This cover closes the cabinet side of a door-mounted air conditioner, a 446 x 745 mm case, and lets cabinet air through without admitting a 12 mm finger; 3,000 a year. From the case's middle (x), 20 mm below it (z) and the cover's face (y), M4 threads lie at x ±215.5, z 167, 357, 547 and 737; x 0, z 757.5; x 0 and ±180, z 30.5; x 48.5 and 202.5, z 527.5 and 672.5. Behind it come the case's lips (y 2.4, foam 1.4), a 147.5 mm fan inlet at (-87, 642) on four rivets, circle 158, a 350 x 181 coil at (8, 332.5) with side lips at y 3.8 and pan and top cover at y 4.6, 97 below and above its centre (foam 2.8), an 80 x 36 controller at (128.5, 670) and terminals across x 82 to 183, z 542 to 560.

The cover must seal at three depths, pass air both ways and leave the controls in reach. It is 1.0 mm galvanised steel, punched, folded and powder coated: a shallow pan whose 8 mm edges clear the case by 0.6 mm a side and overlap it by 5.6.

Its back lies at y 1.0, which leaves the side lips' foam 2.8 mm. The pan and top cover stand 0.8 further back, so two ribs sunk 0.8 mm bring the sheet to them. They also stiffen the 431 mm between side screws.

Holes 10 mm square at 12 pitch stop the finger and leave 69% open. There are 97 at the inlet, their outermost corners on a 142.4 mm circle inside its mouth, and 29 x 13 at the coil.

An 86 x 39 window clears the controller; one of 122 x 62 leaves at least 20 mm above and below the terminals for fingers and wires. Two lanced bridges take cable ties.

The model, in CadQuery:

```python
"""Inner panel."""

import cadquery as cq

WIDTH, HEIGHT = 446, 745
SHEET = 1.0
RIVET_HOLE = 4.1
FLANGE = 20
SIDE = WIDTH / 2
BOTTOM, MID, TOP = FLANGE, FLANGE + HEIGHT / 2, FLANGE + HEIGHT
BASE_HOLE_Z = BOTTOM + 10.5
PANEL_PLAY, PANEL_EDGE = 0.6, 8
PANEL_X, PANEL_Z = SIDE + PANEL_PLAY + SHEET, HEIGHT / 2 + PANEL_PLAY + SHEET
SCREW_INSET = 7.5
PANEL_SINK = (5.9, 7.2)
PANEL_SCREW_TOP, PANEL_SCREW_PITCH = 737, 190
CELL, CELL_PITCH = 10, 12
RETURN_ROWS = (5, 7, 9, 11, 11, 11, 11, 11, 9, 7, 5)
SUPPLY_AT, SUPPLY_ROWS = (8, 332.5), (29,) * 13
RIB_OFFSET, RIB_LENGTH, RIB_WIDTH, RIB_DEPTH = 97, 436, 20, 0.8
BRIDGE_X, BRIDGE_Z = 189, 481
BRIDGE_LENGTH, BRIDGE_WIDTH, BRIDGE_HEIGHT = 17, 4, 3
CONTROLLER_AT, CONTROLLER_WINDOW = (128.5, 670), (86, 39)
TERMINAL_WINDOW_AT, TERMINAL_WINDOW = (128.5, 552.5), (122, 62)
FOOT_RIVET_X = (-180, 0, 180)
INNER_FAN_AT = (-87, 642)
INNER_RING_CIRCLE = 158
LID_SCREW_X = (48.5, 202.5)
LID_SCREW_Z = (527.5, 672.5)


def front(at=(0, 0)):
    """A workplane on the front face, its normal pointing out of the work."""
    return cq.Workplane("XZ", origin=(at[0], 0, at[1]))


PANEL_RIBS = [(0, SUPPLY_AT[1] + s * RIB_OFFSET) for s in (-1, 1)]
PANEL_BRIDGES = [(s * BRIDGE_X, BRIDGE_Z) for s in (-1, 1)]
SCREW_X = SIDE - SCREW_INSET
PANEL_SCREWS = {
    "hood": [(SCREW_X, PANEL_SCREW_TOP - k * PANEL_SCREW_PITCH) for k in range(4)] + [(0, TOP - SCREW_INSET)],
    "side": [(-SCREW_X, PANEL_SCREW_TOP - k * PANEL_SCREW_PITCH) for k in range(4)],
    "base": [(x, BASE_HOLE_Z) for x in FOOT_RIVET_X],
    "box": [(x, z) for x in LID_SCREW_X for z in LID_SCREW_Z],
}


def every(groups):
    return [place for places in groups.values() for place in places]


def rounded(length, width, radius):
    return cq.Sketch().rect(length, width).vertices().fillet(radius)


def folded(width, length, t=SHEET):
    """A sheet along z with both edges folded back, its face on y = 0."""
    outside = (
        cq.Workplane("XY")
        .box(width, PANEL_EDGE, length, centered=(True, False, True))
        .edges("|Z and <Y")
        .fillet(2 * t)
    )
    inside = (
        cq.Workplane("XY")
        .box(width - 2 * t, PANEL_EDGE, length, centered=(True, False, True))
        .edges("|Z and <Y")
        .fillet(t)
        .translate((0, t, 0))
    )
    return outside.cut(inside)


def grille(at, rows, pitch=CELL_PITCH):
    """The centres of a field of square holes, from its place and the number of holes in its rows."""
    return [
        (at[0] + (k - (n - 1) / 2) * pitch, at[1] + (r - (len(rows) - 1) / 2) * pitch)
        for r, n in enumerate(rows)
        for k in range(n)
    ]


def sink_rib(body, at, length):  # straight walls at 45 degrees, as the turret's tool forms them
    """A flat rib pressed into the face at this place."""
    root = rounded(length + 2 * RIB_DEPTH, RIB_WIDTH + 2 * RIB_DEPTH, 3 + RIB_DEPTH)
    floor = rounded(length, RIB_WIDTH, 3)
    rib = front(at).placeSketch(root, floor.moved(cq.Location((0, 0, -RIB_DEPTH)))).loft(ruled=True)
    return body.union(rib.translate((0, SHEET, 0))).cut(rib)


def raise_bridge(body, at, t=SHEET):  # straight ramps, as the turret's tool forms them
    """A lanced bridge for a cable tie, along x of this place."""
    end, crest = BRIDGE_LENGTH / 2, BRIDGE_LENGTH / 2 - BRIDGE_HEIGHT
    arch = [(-end, 0), (-crest, -BRIDGE_HEIGHT), (crest, -BRIDGE_HEIGHT), (end, 0)]
    slot = front(at).rect(BRIDGE_LENGTH, BRIDGE_WIDTH).extrude(-t)
    band = (
        cq.Workplane("XY", origin=(at[0], 0, at[1]))
        .polyline([(x, y + t) for x, y in arch] + arch[::-1])
        .close()
        .extrude(BRIDGE_WIDTH / 2, both=True)
    )
    return body.cut(slot).union(band)


bend = 2 * SHEET
sides = folded(2 * PANEL_X, 2 * (PANEL_Z - bend))
ends = folded(2 * PANEL_Z, 2 * (PANEL_X - bend)).rotate((0, 0, 0), (0, 1, 0), 90)
panel = sides.union(ends).translate((0, 0, MID))

for rib, bridge in zip(PANEL_RIBS, PANEL_BRIDGES):
    panel = sink_rib(panel, rib, RIB_LENGTH)
    panel = raise_bridge(panel, bridge)

panel = (
    panel.copyWorkplane(front())
    .pushPoints([CONTROLLER_AT])
    .placeSketch(rounded(*CONTROLLER_WINDOW, 3))
    .cutBlind(-SHEET)
    .pushPoints([TERMINAL_WINDOW_AT])
    .rect(*TERMINAL_WINDOW)
    .cutBlind(-SHEET)
    .pushPoints(every(PANEL_SCREWS))
    .cskHole(*PANEL_SINK, 90)
    .copyWorkplane(front(INNER_FAN_AT))
    .polarArray(INNER_RING_CIRCLE / 2, 45, 360, 4)
    .hole(RIVET_HOLE)
    .copyWorkplane(front())
    .pushPoints(grille(INNER_FAN_AT, RETURN_ROWS) + grille(SUPPLY_AT, SUPPLY_ROWS))
    .rect(CELL, CELL)
    .cutBlind(-SHEET)
)

result = panel
```
